- End wall of a wheel housing on a rail-travelling portal. It carries the rubber buffer that meets the end stop.
- The housing is two upright cheeks, 20 thick and 150 apart inside, with their top edges 315 mm above the rail.
- The buffer is 100 mm in diameter, on an M16 stud 18 long. Its axis lies about 200 mm above the rail, on the housing's centreline.
- Worst push on one buffer: 10 kN, with the drives stalled against the stop.
- Things get left on the rail. They should be pushed aside before the wheel reaches them.
- The wheel's flange turns 62 mm behind the cheeks' ends.
- 24 needed each year.

One flat plate can close the housing, hold the buffer and sweep the rail. It is laser cut from S355 and welded across the cheeks' ends.

At 190 wide it is flush with the cheeks' outer faces. At 305 high it runs from their top edge to 10 mm above the rail, low enough to push tools and scrap aside.

The thickness is 20, so the whole 18 mm stud finds thread in a tapped M16 hole, without a nut inside the housing. Bending allows it too: 10 kN at the middle of a 170 mm span is 425 N m. Counting only the 100 mm strip behind the buffer, less its hole, the stress is about 76 MPa.

The hole sits 40 above the plate's middle. The outer edges are ground to a 0.5 mm break before painting.

The part in CadQuery (millimetres):

```python
"""Buffer plate. Closes the wheel housing; its lower edge, 10 above the rail, pushes aside what lies there.

Drawn lying flat about its middle: +y is up on the portal, and the buffer sits on the face at z = 20."""

import cadquery as cq

EDGE_BREAK = 0.5  # ground on the cut edges of large plates before painting, while small ones are tumbled
RAIL_H = 75
SOLE = (320, 150, 20)
RAIL_TOP = SOLE[2] + RAIL_H
WHEEL_D = 250
AXLE_Z = RAIL_TOP + WHEEL_D / 2
SILL = (150, 250, 10)
SILL_TOP = 410
CHEEK_T = 20
CHEEK_DROP = 115
HOUSING_H = SILL_TOP - AXLE_Z + CHEEK_DROP
BUFFER_PLATE = (SILL[0] + 2 * CHEEK_T, HOUSING_H, 20)
BUFFER_UP = 40

result = (
    cq.Workplane("XY")
    .box(*BUFFER_PLATE, centered=(True, True, False))
    .faces("|Z")
    .edges()
    .chamfer(EDGE_BREAK)
    .faces(">Z")
    .workplane(origin=(0, 0, 0))
    .pushPoints([(0, BUFFER_UP)])
    .hole(16)
)
```
